This is the squirrel cage of an external-rotor fan motor, and it also carries the rotor on its hub. All positions run forward from the rotor stack's rear face.

- Stack: 92 mm outside, 68.6 mm bore, 30 mm long; 22 closed slots, 7 x 2.6 mm at 36.4 mm radius, skewed 22.5°. It turns round a 68 mm stator.
- Hub: grooved brass bush, 15.5 mm across, from 45 to 55 mm.
- Fixed parts inside: a winding cover, 65 mm across up to 44 mm, tapering to 37 mm across at 49.4 mm; a bearing collar of 22 mm bore, ending at 48 mm.
- Fixed skirt behind: 83.6 mm bore, rim at -5 mm. Spray must not pass it.

The impeller is fitted on the stack from the front. Loads are 0.4 N m and 10 N of rearward thrust at 2,550 rpm. Balance to G6.3. The shaft lies level or the rotor hangs down, in coolant spray. Make 50,000 a year.

One A380 die casting fills the 22 slots and surrounds the bush, so bars, end rings and bell need no joints. The 0.3 mm air gap is too fine for casting alone: its bore and the bush's are cut afterwards in one chucking.

Both end rings are 88.6 mm across, inside the 92 mm stack. The impeller can pass the front one, and the chuck can grip the stack.

The bell's 2.5 mm cone follows the winding cover, about 1 mm clear. Round it, 22 pockets hold 4.5 mm tapered holes for balancing weights. The holes end on the stack.

A rubbing seal would cost power. The rear end ring instead reaches back 9 mm and steps in to 82.4 mm, so it runs 4 mm deep inside the skirt with a 0.7 mm gap.

Water would collect in the nose of a hanging rotor. Two of the six 3 mm holes there go through, narrowing to 2.6 mm, and drain it; the other four are blind.

The model, in CadQuery:

```python
"""Rotor bell."""

from math import cos, radians, sin, tan
import cadquery as cq

STACK_L = 30
STATOR_D = 68
AIR_GAP = 0.3
ROTOR_BORE = STATOR_D + 2 * AIR_GAP
BARS, BAR_W, BAR_T, BAR_R = 22, 7, 2.6, 36.4  # squirrel cage, shallow to leave the flux a yoke behind it
NOSE, NOSE_R = 54, 16.5
SHOULDER, SHOULDER_R, SHOULDER_ROUND = 48, 32.5, 5
RIM, RIM_R, END_RING_R = 37, 44, 44.3
TRUING_STOCK, BORE_RUN_OUT = 0.3, 0.5  # the air gap is bored after the casting, and the cut runs out in it
BELL_INSIDE = [(ROTOR_BORE / 2 - TRUING_STOCK, STACK_L), (33.2, 45), (NOSE_R, 51.3), (10.3, 51.3), (10, 45.5)]
BELL_ROUNDS = [(BELL_INSIDE[1], 3.4), (BELL_INSIDE[3], 0.8)]
REAR_RING = [(34.6, 0), (END_RING_R, 0), (44.1, -3.5), (41.2, -3.5), (40.9, -9), (35.2, -9)]
POCKETS = 22
POCKET_R = 38.5
POCKET_FLOOR = 37.5
POCKET_W, POCKET_MOUTH, POCKET_DRAFT, POCKET_ROUND = 7, 8.8, 3, 0.6
WEIGHT_HOLE_D, WEIGHT_HOLE_DRAFT, WEIGHT_HOLE_LEAD = 4.5, 3.5, 0.3  # for balancing weights; they end on the stack
BOSSES, BOSS_R, BOSS_D, BOSS_H, BOSS_HOLE_D, BOSS_HOLE_DEPTH = 6, 12.7, 6, 0.5, 3, 2.2
BOSS_HOLE_DRAFT, DRAINS = 4, 2  # two of the holes go through, and drain the bell when it hangs down
BEAD_W, BEAD_H = 1.1, 0.4  # round the bush; wide enough to fill
BUSH_D, BUSH_L, BUSH_PROUD = 15.5, 10, 1
BUSH_GROOVE_D, BUSH_GROOVE_AT, BUSH_GROOVE_W = 13, 3.5, 3  # with a knurl behind it, keys the bush in the casting
SLOTS = 16
SKEW = 360 / SLOTS  # of the cage
BUSH_AT = NOSE + BUSH_PROUD - BUSH_L


def lean(height, angle):
    """How far a drafted wall moves over that height."""
    return height * tan(radians(angle))


def revolved(profile, rounds=()):
    """A profile turned about z; rounds: (corner, radius)."""
    section = cq.Sketch().polygon([*profile, profile[0]])
    for (x, y), radius in rounds:
        section = section.reset().vertices(cq.selectors.NearestToPointSelector((x, y, 0))).fillet(radius)
    return cq.Workplane("XZ").placeSketch(section.reset()).revolve(360, (0, 0, 0), (0, 1, 0))


def peg(d, z0, z1, angle):
    """A drafted boss or core pin: d across at its tip z0, wider toward z1."""
    return revolved([(0, z0), (d / 2, z0), (d / 2 + lean(abs(z1 - z0), angle), z1), (0, z1)])


def around(body, radius, count, start=0):
    """Copies of a body, evenly spaced about z."""
    return (
        cq.Workplane("XY")
        .polarArray(radius, start, 360, count)
        .eachpoint(lambda loc: body.val().moved(loc))
    )


def cage_bars():
    """Skewed by one stator slot; they end between the holes for the weights."""
    bar = cq.Workplane("XY").pushPoints([(BAR_R, 0)]).slot2D(BAR_W, BAR_T, 90).twistExtrude(STACK_L, SKEW)
    return around(bar, 0, BARS, 0.5 * 360 / BARS - SKEW)


def make_hub_bush():
    """The room that the bush takes in the casting."""
    groove = (
        cq.Workplane("XY", origin=(0, 0, BUSH_AT + BUSH_GROOVE_AT))
        .circle((BUSH_D + 1) / 2)
        .circle(BUSH_GROOVE_D / 2)
        .extrude(BUSH_GROOVE_W)
    )
    return cq.Workplane("XY", origin=(0, 0, BUSH_AT)).circle(BUSH_D / 2).extrude(BUSH_L).cut(groove)


def bell_room():
    """The inside of the rotor."""
    bore = cq.Workplane("XY").circle(ROTOR_BORE / 2).extrude(STACK_L + BORE_RUN_OUT)
    return revolved([(0, STACK_L), *BELL_INSIDE, (0, BELL_INSIDE[-1][1])], BELL_ROUNDS).union(bore)


def pocket_outline(z):
    """The pocket's section at that height."""
    grow = lean(z - POCKET_FLOOR, POCKET_DRAFT)
    r, mouth = POCKET_W / 2 + grow, POCKET_MOUTH / 2 + grow
    x, y = POCKET_R + r * cos(radians(97)), r * sin(radians(97))
    return (
        cq.Workplane("XY", origin=(0, 0, z))
        .moveTo(x, y)
        .threePointArc((POCKET_R - r, 0), (x, -y))
        .lineTo(RIM_R + 1, -mouth)
        .lineTo(RIM_R + 1, mouth)
        .close()
        .val()
    )


def make_pocket():
    """A pocket in the rim, with the hole for a weight in its floor."""
    r, depth = WEIGHT_HOLE_D / 2, POCKET_FLOOR - STACK_L
    hole = revolved([
        (0, 0), (r + WEIGHT_HOLE_LEAD, 0), (r, -WEIGHT_HOLE_LEAD),
        (r - lean(depth, WEIGHT_HOLE_DRAFT), -depth), (0, -depth),
    ])
    pocket = cq.Workplane(obj=cq.Solid.makeLoft([pocket_outline(z) for z in (POCKET_FLOOR, NOSE)], True))
    return pocket.faces("<Z").edges().fillet(POCKET_ROUND).union(hole.translate((POCKET_R, 0, POCKET_FLOOR)))


def make_rotor_bell():
    """Bell, cage bars and both end rings: one casting, through the stack and round the bush."""
    bead = BUSH_D / 2 + BEAD_W
    outside = [(0, NOSE + BEAD_H), (bead - lean(BEAD_H, 10), NOSE + BEAD_H), (bead, NOSE), (NOSE_R, NOSE),
               (SHOULDER_R, SHOULDER), (RIM_R, RIM), (END_RING_R, STACK_L), (0, STACK_L)]
    bell = (
        revolved(outside, [((SHOULDER_R, SHOULDER), SHOULDER_ROUND)])
        .cut(bell_room())
        .cut(around(make_pocket(), 0, POCKETS))
    )

    boss_top = NOSE + BOSS_H
    bell = bell.union(around(peg(BOSS_D, boss_top, NOSE, 10), BOSS_R, BOSSES))
    for count, depth in ((BOSSES, BOSS_HOLE_DEPTH), (DRAINS, boss_top - BELL_INSIDE[2][1])):
        tip_d = BOSS_HOLE_D - 2 * lean(depth, BOSS_HOLE_DRAFT)
        bell = bell.cut(around(peg(tip_d, boss_top - depth, boss_top, BOSS_HOLE_DRAFT), BOSS_R, count))

    return bell.cut(make_hub_bush()).union(cage_bars()).union(revolved(REAR_RING))


result = make_rotor_bell()
```
